On top of a machine's beam is a 64 mm hole, through which the fitter reaches in to turn the cables from an upright into the beam. It needs a lid.

- The hole's middle is 80 mm from the beam's end, on its centre line.
- The beam is 100 mm wide, and its long edges are rounded by 10 mm.
- It has four M4 threads, 29 and 201 mm from the end, 18 mm either side of the centre line.
- Leave at least 12 mm of height over the hole, so that a cable may bow upward.
- Keep out whatever falls from above. It is removed for each repair of the wiring.
- 60 a year, in a painted finish that matches the machine.

A flat plate would press on a bowed cable, so the lid is a shallow box, 15 mm high outside and 13.5 mm inside. It is 1.5 mm DC01 sheet, cut by laser, bent on the brake and painted, which needs no tool of its own.

The two ends turn outward into feet, each with two 4.5 mm holes over the beam's threads. The long sides are plain skirts. They stand 76 mm apart outside, which clears the 64 mm hole and stays on the flat of the beam, between its rounded edges.

The skirts end 0.5 mm above the beam, so the feet seat first and the lid does not rock. The corners are left open, so the four sides fold without running into each other and need no welding.

CAD program (build123d, mm):

```python
"""Duct cover. Over the upright, where the cables turn into the beam; own z from the beam's top, y from its centre line.
x counts from the machine's middle, so the beam's end lies at x = 1500."""

import math
from build123d import *

UP = (0, 0, 1)
CLEAR = {3: 3.4, 4: 4.5, 5: 5.5, 6: 6.6, 8: 9.0}
BEAM_Y = 250
DUCT_COVER_X = (1310, 1460)
DUCT_COVER_HALF = 38
DUCT_COVER_H = 15
DUCT_COVER_SCREWS = [(x, BEAM_Y + y) for x in (DUCT_COVER_X[0] - 11, DUCT_COVER_X[1] + 11) for y in (-18, 18)]
COVER_T = 1.5
BASE = (Align.CENTER, Align.CENTER, Align.MIN)


def outline(points):
    """A face through corner points; a third number rounds that corner."""
    spots, runs = [Vector(*p[:2]) for p in points], []
    for k, p in enumerate(spots):
        r = points[k][2] if len(points[k]) > 2 else 0
        a, b = (spots[k - 1] - p).normalized(), (spots[(k + 1) % len(spots)] - p).normalized()
        half = math.radians(a.get_angle(b)) / 2
        runs.append((p + a * (r / math.tan(half)), p + (a + b).normalized() * (r / math.sin(half) - r), p + b * (r / math.tan(half))) if r else (p,))
    edges = []
    for run, following in zip(runs, runs[1:] + runs[:1]):
        if len(run) == 3:
            edges.append(Edge.make_three_point_arc(*run))
        if (following[0] - run[-1]).length > 1e-6:
            edges.append(Edge.make_line(run[-1], following[0]))
    return Face(Wire(edges))


def folded(points, t, radius=None):
    """The section of bent sheet: the points trace one face, and the sheet lies to their left. A third number is that face's radius."""
    spots = [Vector(*p[:2]) for p in points]
    ways = [(b - a).normalized() for a, b in zip(spots, spots[1:])]
    near, far = [], []
    for k, p in enumerate(spots):
        a, b = ways[max(k - 1, 0)], ways[min(k, len(ways) - 1)]
        q = p + Vector(-a.Y - b.Y, a.X + b.X) * (t / (1 + a.dot(b)))
        turn = round(a.cross(b).Z, 6)
        r = points[k][2] if len(points[k]) > 2 else (radius or t) + t * (turn > 0)
        near.append((p.X, p.Y, r if turn else 0))
        far.append((q.X, q.Y, r - math.copysign(t, turn) if turn else 0))
    return outline(near + far[::-1])


def prism(face, plane, start, end, mode=Mode.ADD):
    """Extrudes a sketch, laid on the plane, from start to end along the plane's normal."""
    extrude(plane.offset(start) * face, end - start, dir=plane.z_dir, mode=mode)


def rods(d, spots, way, length, mode=Mode.ADD):
    with Locations(*(Plane(p, z_dir=way) for p in spots)):
        Cylinder(d / 2, length, align=BASE, mode=mode)


def holes(d, spots, way, depth):
    rods(d, spots, way, depth, Mode.SUBTRACT)


ALONG_X = Plane.YZ
ALONG_Y = Plane.XZ


def prism_y(face, y0, y1, mode=Mode.ADD):
    prism(face, ALONG_Y, -y1, -y0, mode)


(a, b), half, t = DUCT_COVER_X, DUCT_COVER_HALF, COVER_T
h, relief = DUCT_COVER_H - t, 2 * t + 0.5
with BuildPart() as p:
    prism_y(folded([(a - 17, 0), (a + t, 0), (a + t, h), (b - t, h), (b - t, 0), (b + 17, 0)], t), relief - half, half - relief)
    prism(folded([(t - half, 0.5), (t - half, h), (half - t, h), (half - t, 0.5)], t), ALONG_X, a + relief, b - relief)
    holes(CLEAR[4], [(x, y - BEAM_Y, 0) for x, y in DUCT_COVER_SCREWS], UP, t)

result = p.part
```
